Between a servo motor's housing and its power socket goes a base that hides the wiring. The datum is the housing's milled seat, with x along the shaft and y across, from the base's centre.

- Seat: bare aluminium, 41.5 x 44.5. M4 threads at (0, ±12.25); 3 mm pins, 4 high, at (10, 11) and (-10, -11).
- Left free on the seat: a lead grommet, 11 across, at x = -8.5; an earth lug from x = -2 to 10.3, 8 wide; a 3 mm pin, 0.9 high, at x = 12.5.
- Socket on top: flange 38 square, four M3 screws 31 apart, 25 mm barrel, solder cups 7 mm below the base's top.
- Four 2.2 mm leads need a turn of slack, so that the socket lifts for soldering.
- IP65, with 2 mm nitrile sheet that may be 0.2 off.
- The base must be earthed through the seat.
- Height: 35 at most. 12,000 a year.

I die-cast a square box in A380, 40.5 mm wide, and mill its land and both sealing faces.

The underside has two levels. A bare land, 32.5 square, stands on the seat and earths the box. Round it the face is 1.6 mm higher, so the land and not the screws sets the gasket: 2 mm sheet is squeezed 20%, and sheet 0.2 off still 11 to 27%.

The top stands 24.1 mm above the seat. Under the solder cups that leaves about 12 mm over the inner floor, enough for a turn of each lead above the M4 heads. A window 29 x 14 in the floor clears grommet, lug and the pin between them and the window's end.

The holes for the two M4 screws and the pins pass through the floor inside the gasket, so they need no seals. The socket's M3 threads are blind, in corner bosses. The well has 1.5° of draft and the outside 1°.

The part in CadQuery (millimetres):

```python
"""Pedestal. z = 0 lies on its gasket. Its own two screws are inside the seals, and the socket's threads are blind"""

import math
import cadquery as cq

FRAME = 130
STOCK, DRAFT = 0.5, 1  # machining stock and draft of the pressure die castings
PIN_HOLE = 3.2
M3_THREAD_L = 8
M3_DRILL_L = 10.5
PEDESTAL_W, PEDESTAL_H, PEDESTAL_R, PEDESTAL_BREAK = 40.5, 22.5, 3, 0.5
WELL_W = 34
WELL_BETWEEN = 25
WELL_DRAFT = 1.5
PEDESTAL_FLOOR, WINDOW_L, WINDOW_W, PEDESTAL_HOLES, M4_HOLE = 3.5, 29, 14, 24.5, 4.5
PEDESTAL_PINS = ((10, 11), (-10, -11))
LAND_W = 32.5
SOCKET_HOLES = 31
BASE_GASKET_SET = 1.6


def slope(degrees):
    return math.tan(math.radians(degrees))


def polar(radius, degrees):
    return radius * math.cos(math.radians(degrees)), radius * math.sin(math.radians(degrees))


def circle_of(diameter, count, first=0):
    return [polar(diameter / 2, first + 360 * k / count) for k in range(count)]


PEDESTAL_SCREWS = circle_of(PEDESTAL_HOLES, 2, 90)
SOCKET_SCREWS = [(i * SOCKET_HOLES / 2, j * SOCKET_HOLES / 2) for i in (-1, 1) for j in (-1, 1)]


def quarter_turns(x, y, count):
    return quarter_turns(-y, x, count - 1) if count else (x, y)


def tapped_hole(thread, pitch, thread_l, depth):
    """A blind hole from z = 0 down, with the drill's point and a thread at its major diameter."""
    r = (thread - pitch) / 2
    return (
        cq.Workplane("XZ")
        .polyline([
            (0, 0),
            (thread / 2, 0),
            (thread / 2, -thread_l),
            (r, -thread_l),
            (r, -depth),
            (0, -depth - r / slope(70)),
        ])
        .close()
        .revolve(360, (0, 0), (0, 1))
    )


def well_section():
    """The way for the leads under a socket, with a boss in each corner for a screw"""
    wall, boss = WELL_W / 2, WELL_BETWEEN / 2
    quarter = [(wall, boss), (boss, boss), (boss, wall)]
    points = [quarter_turns(x, y, k) for k in range(4) for x, y in quarter]
    inside = boss + 0.5
    return (
        cq.Sketch()
        .polygon(points + points[:1])
        .vertices("<X or >X or <Y or >Y")
        .fillet(1.2)
        .reset()
        .vertices(cq.selectors.BoxSelector((-inside, -inside, -1), (inside, inside, 1)))
        .fillet(2.5)
        .reset()
    )


PEDESTAL_FOOT, PEDESTAL_TOP = -BASE_GASKET_SET - STOCK, PEDESTAL_H + STOCK  # as cast


def pedestal_casting():
    """The leads and the earth lug lie in the window in its floor"""
    block = (
        cq.Workplane("XY", origin=(0, 0, PEDESTAL_FOOT))
        .placeSketch(cq.Sketch().rect(PEDESTAL_W, PEDESTAL_W).vertices().fillet(PEDESTAL_R).reset())
        .extrude(PEDESTAL_TOP - PEDESTAL_FOOT, taper=DRAFT)
        .faces(">Z")
        .edges()
        .chamfer(PEDESTAL_BREAK + STOCK)
    )
    # the well and the window are drawn upside down, as they narrow downwards
    well = (
        cq.Workplane("XY")
        .placeSketch(well_section())
        .extrude(PEDESTAL_TOP - PEDESTAL_FLOOR, taper=WELL_DRAFT)
        .faces(">Z")
        .edges()
        .fillet(0.5)
        .rotate((0, 0, 0), (1, 0, 0), 180)
        .translate((0, 0, PEDESTAL_TOP))
    )
    window = (
        cq.Workplane("XY")
        .slot2D(WINDOW_L, WINDOW_W)
        .extrude(PEDESTAL_FLOOR - PEDESTAL_FOOT, taper=WELL_DRAFT)
        .rotate((0, 0, 0), (1, 0, 0), 180)
        .translate((0, 0, PEDESTAL_FLOOR))
    )
    return block.cut(well).cut(window)


machined = cq.Workplane("XY", origin=(0, 0, -BASE_GASKET_SET)).box(
    FRAME, FRAME, BASE_GASKET_SET + PEDESTAL_H, centered=(True, True, False)
)
land = cq.Workplane("XY").rect(LAND_W, LAND_W).extrude(-BASE_GASKET_SET).edges("|Z").fillet(PEDESTAL_R)
around_land = cq.Workplane("XY").rect(FRAME, FRAME).extrude(-BASE_GASKET_SET).cut(land)
socket_thread = tapped_hole(3, 0.5, M3_THREAD_L, M3_DRILL_L).val()

result = (
    pedestal_casting()
    .intersect(machined)
    .cut(around_land)
    .copyWorkplane(cq.Workplane("XY", origin=(0, 0, PEDESTAL_H)))
    .pushPoints(PEDESTAL_SCREWS)
    .hole(M4_HOLE)
    .pushPoints(PEDESTAL_PINS)
    .hole(PIN_HOLE)
    .pushPoints(SOCKET_SCREWS)
    .cutEach(lambda loc: socket_thread.moved(loc), True)
)
```
